A soft robot's vacuum tube twists as it works, and this housing carries its turning end on a plate. Heights are from the plate's front face, on the swivel axis. Two 6 x 13 x 5 mm ball bearings sit at 8 to 13 mm and 15 to 20 mm, with a 2 mm spacer between their inner rings; a cap 39 mm across turns from 22 mm upward. The tube pulls with up to 44 N, pushes when vented, and bends the shaft. An angle sensor's board, 30 x 21 mm with tongues for its lead out to 19 mm, must stay centred on the bearings, upper face at 2 mm, on 2.2 mm screws 12 mm either side of the axis. At right angles to those, M3 screws come up through the plate 16 mm either side, where the plate has recesses 1 mm deep. The plate gives room 44 mm across. Twelve a year.

The bearings need a wall between them: a 2 mm shoulder with an 11 mm bore takes the tube's pull from one side and its push from the other. Printed seats aren't true enough for a press fit, so after printing in ABS both are bored to 12.92 mm in line, in one set-up. Printed at that finished size, they would leave nothing to cut, so the program draws both seats at 12.4 mm, for 0.26 mm a side to bore away. Their lead-ins are deeper by as much, and keep 0.4 mm after boring.

Round the 17 mm hub I put a hollow drum, 40 mm across with a 1.2 mm wall and deck, tied to the hub by ribs. It ends at 21 mm, which leaves the cap a 1 mm running gap. It prints on this deck, legs upward.

Two legs, strips 2 mm thick with 8 mm screw bosses, reach 1 mm into the plate's recesses and take M3 inserts. The windows between them are 8 mm high and let the lead out. The board hangs from two bosses on the housing itself, not on the plate, so it follows the bearings.

CAD program (FreeCAD, mm):

```python
"""Swivel housing. A hollow drum on two legs; its hub holds a bearing on each side of a shoulder, and the board hangs under it."""

import math
import FreeCAD as App
import Part
from FreeCAD import Vector

LEAD_IN = 0.4
RECESS = 1  # how far the legs reach into the plate
INSERT_D = 4
INSERT_HOLE_L = 6
BOARD_SCREW_L, BOARD_PILOT = 6.5, 1.7
HOUSING_D, WINDOW_H, RING_H = 40, 8, 13
HOUSING_H = WINDOW_H + RING_H
HOUSING_WALL, HUB_D = 1.2, 17
LEG_ANGLE, LEG_T, LEG_SCREW_R, LEG_BOSS_D = 50, 2, 16, 8
BEARING_D = 13
BEARING_W = 5
BEARING_SEAT_D, SHOULDER_D = BEARING_D - 0.08, 11  # as bored: pressed in, and trapped on both sides of the shoulder
BORE_STOCK = 0.26  # a side, left in the print for boring the seats true
SPACER_L = 2
FRONT_BEARING_Z = WINDOW_H + BEARING_W + SPACER_L
HEX_L = 2.5
MAGNET_T = 2.5
MAGNET_SINK = 1.5
SENSOR_H, SENSOR_GAP = 1.7, 0.8
BOARD_TOP = WINDOW_H - HEX_L - (MAGNET_T - MAGNET_SINK) - SENSOR_GAP - SENSOR_H
BOARD_HOLES = ((12, 0), (-12, 0))
BOARD_BOSS_D = 5.4
LEG_SCREWS = [Vector(0, s * LEG_SCREW_R, -RECESS) for s in (-1, 1)]


def polar(r, angle):
    return Vector(r * math.cos(math.radians(angle)), r * math.sin(math.radians(angle)), 0)


def seat(d, depth):
    """The room of a blind seat under z = 0, as printed for boring to d, with a lead-in that outlasts the boring."""
    printed_r = d / 2 - BORE_STOCK
    lead_in = LEAD_IN + BORE_STOCK
    room = Part.makeCylinder(printed_r, depth - lead_in, Vector(0, 0, -depth))
    return room.fuse(Part.makeCone(printed_r, d / 2 + LEAD_IN, lead_in, Vector(0, 0, -lead_in)))


def leg_outline():
    """The two legs of a swivel housing, each a strip of its wall with a screw boss; the windows lie between them."""
    outer_r, inner_r, boss_r = HOUSING_D / 2, HOUSING_D / 2 - LEG_T, LEG_BOSS_D / 2
    side = LEG_ANGLE / 2
    boss_side = math.degrees(math.asin(boss_r / inner_r))  # where the boss meets the inside of the wall
    middle = (side + boss_side) / 2

    outer_right, outer_left = polar(outer_r, 90 - side), polar(outer_r, 90 + side)
    inner_right, inner_left = polar(inner_r, 90 - side), polar(inner_r, 90 + side)
    root_right, root_left = polar(inner_r, 90 - boss_side), polar(inner_r, 90 + boss_side)
    boss_right, boss_left = Vector(boss_r, LEG_SCREW_R, 0), Vector(-boss_r, LEG_SCREW_R, 0)

    outline = [
        Part.Arc(outer_right, polar(outer_r, 90), outer_left),
        Part.LineSegment(outer_left, inner_left),
        Part.Arc(inner_left, polar(inner_r, 90 + middle), root_left),
        Part.LineSegment(root_left, boss_left),
        Part.Arc(boss_left, Vector(0, LEG_SCREW_R - boss_r, 0), boss_right),
        Part.LineSegment(boss_right, root_right),
        Part.Arc(root_right, polar(inner_r, 90 - middle), inner_right),
        Part.LineSegment(inner_right, outer_right),
    ]
    leg = Part.Face(Part.Wire([curve.toShape() for curve in outline]))
    return [leg, leg.rotated(Vector(0, 0, 0), Vector(0, 0, 1), 180)]


base = Vector(0, 0, WINDOW_H)
housing = Part.makeCylinder(HOUSING_D / 2, RING_H, base)
top_edges = [e for e in housing.Edges if e.BoundBox.ZMin > HOUSING_H - LEAD_IN]
housing = housing.makeChamfer(LEAD_IN, top_edges)

pocket_h = RING_H - HOUSING_WALL
pocket = Part.makeCylinder(HOUSING_D / 2 - HOUSING_WALL, pocket_h, base)
# ribs from the hub to the legs and the board's bosses
ribs = [
    Part.makeBox(HOUSING_WALL, HOUSING_D, pocket_h, Vector(-HOUSING_WALL / 2, -HOUSING_D / 2, WINDOW_H)),
    Part.makeBox(HOUSING_D, HOUSING_WALL, pocket_h, Vector(-HOUSING_D / 2, -HOUSING_WALL / 2, WINDOW_H)),
]
pocket = pocket.cut([Part.makeCylinder(HUB_D / 2, pocket_h, base)] + ribs)
housing = housing.cut(pocket)

legs = [
    leg.translated(Vector(0, 0, -RECESS)).extrude(Vector(0, 0, RECESS + HOUSING_H - HOUSING_WALL))
    for leg in leg_outline()
]
board_bosses = [
    Part.makeCylinder(BOARD_BOSS_D / 2, HOUSING_H - HOUSING_WALL - BOARD_TOP, Vector(x, y, BOARD_TOP))
    for x, y in BOARD_HOLES
]
housing = housing.multiFuse(legs + board_bosses).removeSplitter()

holes = [Part.makeCylinder(BOARD_PILOT / 2, BOARD_SCREW_L, Vector(x, y, BOARD_TOP)) for x, y in BOARD_HOLES]
holes += [Part.makeCylinder(INSERT_D / 2, INSERT_HOLE_L, p) for p in LEG_SCREWS]
housing = housing.cut(holes)

back_seat = seat(BEARING_SEAT_D, BEARING_W).rotated(Vector(0, 0, 0), Vector(1, 0, 0), 180).translated(base)
front_seat = seat(BEARING_SEAT_D, HOUSING_H - FRONT_BEARING_Z).translated(Vector(0, 0, HOUSING_H))
housing = housing.cut(back_seat).cut(front_seat)
housing = housing.cut(Part.makeCylinder(SHOULDER_D / 2, RING_H, base))

result = housing.removeSplitter()
Part.show(result)
```
